- Design the left-handed propeller of an underwater thruster. When it turns clockwise, seen from the rotor's outer end, its thrust on the rotor must point toward that end. It reverses often and should work about as well both ways.
- Datum: the rotor's outer end face, on the axis.
- The rotor is 26 mm across and reaches 20 mm behind the datum. On its face are a pilot 8 mm across and 2 mm high, two M2.5 threads 8 mm from the axis, and two 3 mm flushing holes at the same radius, 90° from the threads.
- A fixed pod, 31 mm across, ends 19 mm behind the datum. A fixed guard begins 5 mm ahead of it.
- The duct's bore radius narrows from 33.5 mm, 30 mm behind, to 33.0 mm at the datum.
- 3,300 rpm, 0.1 N·m, peak 0.12 N·m; allow 15 N of thrust. The vehicle makes 1.3 m/s.
- Fresh and salt water with some sand. 12,000 a year.

Reversing settles the blade's section: a symmetrical lens with equal edges 0.8 mm thick, so neither direction is favoured. Three blades reach a radius of 32.1 mm, which leaves about 1 mm to the duct. The pitch is 62 mm. At 3,300 rpm that is 3.4 m/s, so the blades still bite at 1.3 m/s.

The hub is a 30 mm cup over the rotor. It ends 1 mm from the pod, a narrow gap that keeps out only grains larger than that. Its 2 mm end wall sits on the pilot, takes two screws, and repeats the flushing holes so that water gets through the motor. These 3 mm holes let coarse sand in too, so the motor needs a rinse after a dive over sand.

At the root a blade is about 16 mm wide and 2.2 mm thick. With 5 N a blade acting 10 mm out, it bends at about 7 MPa, which is low for PA6-GF30. Seen along the axis the blades don't overlap, so the moulding opens straight.

The part in build123d (millimetres):

```python
"""Propeller left. z points toward the rotor's outer end; the brief's datum is at z = 30."""

import math
from build123d import *

SIDES = (1, -1)


def sin(degrees):
    return math.sin(math.radians(degrees))


def tan(degrees):
    return math.tan(math.radians(degrees))


DRAFT = 0.75
M25_CLEAR = 2.9
PROP_R, HUB_R, HUB_Z, BLADE_Z = 32.1, 15, (12, 32), 20
BLADES = 3
PROP_PITCH = 62
BLADE = [(11, 12, 0, 2.4), (19, 13.5, 0.8, 2), (26, 15, 2.4, 1.7), (33, 14.5, 5, 1.4)]  # radius, width, sweep, thickness
RING_D = 26
BELL_Z = (25.5, 30)
BELL_PILOT_D = 8
BELL_SCREW_R = 8
FLUSH_D = 3


def outline(corners):
    """A flat face through its corners: (x, y), or (x, y, radius) where the corner is rounded."""
    if sum(a[0] * b[1] - a[1] * b[0] for a, b in zip(corners, corners[1:] + corners[:1])) < 0:
        corners = corners[::-1]
    points, spans = [Vector(*c[:2]) for c in corners], []
    for k, (corner, point) in enumerate(zip(corners, points)):
        back, on = (points[k - 1] - point).normalized(), (points[(k + 1) % len(points)] - point).normalized()
        radius, half = corner[2] if len(corner) > 2 else 0, back.get_angle(on) / 2
        spans.append([point + back * radius / tan(half), point + (back + on).normalized() * (radius / sin(half) - radius), point + on * radius / tan(half)] if radius else [point])
    edges = []
    for span, following in zip(spans, spans[1:] + spans[:1]):
        if len(span) == 3:
            edges.append(Edge.make_three_point_arc(*span))
        if (span[-1] - following[0]).length > 1e-6:
            edges.append(Edge.make_line(span[-1], following[0]))
    return Face(Wire(edges))


def turned(profile):
    """The body of revolution about z of (radius, z) corners."""
    return Solid.revolve(Plane.XZ * outline(profile), 360, Axis.Z)


def peg(at, d, start, end, draft=DRAFT):
    """An upright round of diameter d at height start, which widens by the draft toward end."""
    plane, length = Plane((*at, start), z_dir=(0, 0, end - start)), abs(end - start)
    return Solid.make_cone(d / 2, d / 2 + length * tan(draft), length, plane) if draft else Solid.make_cylinder(d / 2, length, plane)


def blade_sections(hand):
    """Each station of a blade: its plane (x along the chord), chord and thickness. hand 1 is right-handed."""
    for radius, width, sweep, thickness in BLADE:
        slope = PROP_PITCH / (2 * math.pi * radius)
        yield Plane((radius, hand * sweep, BLADE_Z), x_dir=(0, 1, hand * slope), z_dir=(1, 0, 0)), width * math.hypot(1, slope), thickness


hand = -1

low, high = HUB_Z
with BuildPart() as blade:
    for plane, chord, thickness in blade_sections(hand):
        with BuildSketch(plane):
            with BuildLine():
                for way in SIDES:
                    ThreePointArc((-chord / 2, way * 0.4), (0, way * thickness / 2), (chord / 2, way * 0.4))
                    Line((way * chord / 2, -0.4), (way * chord / 2, 0.4))
            make_face()
    loft()
    add(Rot(0, 0, 180) * peg((0, 0), 2 * PROP_R, low, high, 0), mode=Mode.INTERSECT)
with BuildPart() as prop:
    add(Rot(0, 0, 60) * turned([(0, low), (HUB_R - 0.1, low), (HUB_R, BLADE_Z), (HUB_R - 0.15, high, 1), (0, high)]))
    with PolarLocations(0, BLADES):
        add(blade.part)
    add(peg((0, 0), RING_D + 0.2, BELL_Z[1], low, 0.6), mode=Mode.SUBTRACT)
    with Locations((0, 0, high)):
        Hole(BELL_PILOT_D / 2 + 0.05)
        with PolarLocations(BELL_SCREW_R, 2):
            Hole(FLUSH_D / 2)
        with PolarLocations(BELL_SCREW_R, 2, 90):
            Hole(M25_CLEAR / 2)

result = prop.part
```
